Thermometer probes screw into the front wall of a transformer's oil tank, and each needs a threaded seat there.
- The wall is 18 mm structural steel plate with a 32 mm hole for each seat.
- The probe has a parallel 7/8-14 thread, 18 mm long, and a 16 mm stem that reaches on into the oil.
- It seals with a soft copper ring, 30 mm across and 2 mm thick, under a hexagon of 32 mm across flats. The ring needs a flat face square to the thread.
- The joint must stay tight at full vacuum and at 0.7 bar plus the oil's head.
- Oil reaches 100 C; outside it's -20 to 40 C.
- Yearly need: 180.

A parallel thread doesn't seal by itself, so what counts here is a flat face square to the thread. Both are turned, from mild steel bar, which welds readily to the wall.

The boss is 40 mm across and 25 mm long without its spigot. That length takes all 18 mm of the probe's thread with 7 mm to spare. Its end face is still 38 mm wide inside the 1 mm chamfer, so it carries the 30 mm copper ring and the hexagon's corners, which measure 37 mm. The inner chamfer leads the thread in.

At the back a spigot 31.5 mm across and 8 mm long drops into the wall's hole and centres the boss for welding. At 32 mm it would be exactly as wide as the hole and have no clearance. The 0.5 mm lets it in, and keeps the boss within 0.25 mm of the hole's middle. The shoulder round it rests on the plate with a 4 mm wide land, and the weld runs round the outside, away from the thread.

CAD program (build123d, mm):

```python
"""Well boss."""

from functools import cache
from build123d import *

RIGHT = (1, 0, 0)
BACK = (0, 1, 0)
UP = (0, 0, 1)
LEAD_IN, SPIGOT_L, SPIGOT_STEP = 1, 8, 8  # a spigot centres each boss in its hole
SPIGOT_PLAY = 0.5  # the spigot is so much smaller than the hole
WELL_BOSS = (40, 25)
WELL_THREAD = 22.2
ADD = Mode.ADD
CUT = Mode.SUBTRACT


def prism(sketch, axis, a, b, mode=ADD):
    """Extrudes a sketch from a to b along an axis. Its u and v are y and z for "x", x and z for "y", x and y for "z"."""
    plane, way = {"x": (Plane.YZ.offset(a), RIGHT), "y": (Plane.XZ.offset(-a), BACK), "z": (Plane.XY.offset(a), UP)}[axis]
    extrude(plane.location * sketch, amount=b - a, dir=way, mode=mode)


def rounds(d, axis, a, b, places=((0, 0),), mode=ADD):
    with BuildSketch() as s:
        with Locations(*places):
            Circle(d / 2)
    prism(s.sketch, axis, a, b, mode)


def holes(d, axis, a, b, places=((0, 0),)):
    rounds(d, axis, a, b, places, CUT)


def spigot(size):
    return size[0] - SPIGOT_STEP


def boss(size, thread_d):
    """A weld-on half coupling."""
    with BuildPart() as p:
        rounds(size[0], "z", 0, size[1])
        rounds(spigot(size) - SPIGOT_PLAY, "z", -SPIGOT_L, 0)
        holes(thread_d, "z", -SPIGOT_L, size[1])
        chamfer(p.faces().sort_by(Axis.Z)[-1].edges(), LEAD_IN)
    return p.part


@cache
def make_well_boss():
    return boss(WELL_BOSS, WELL_THREAD)


result = make_well_boss()
```
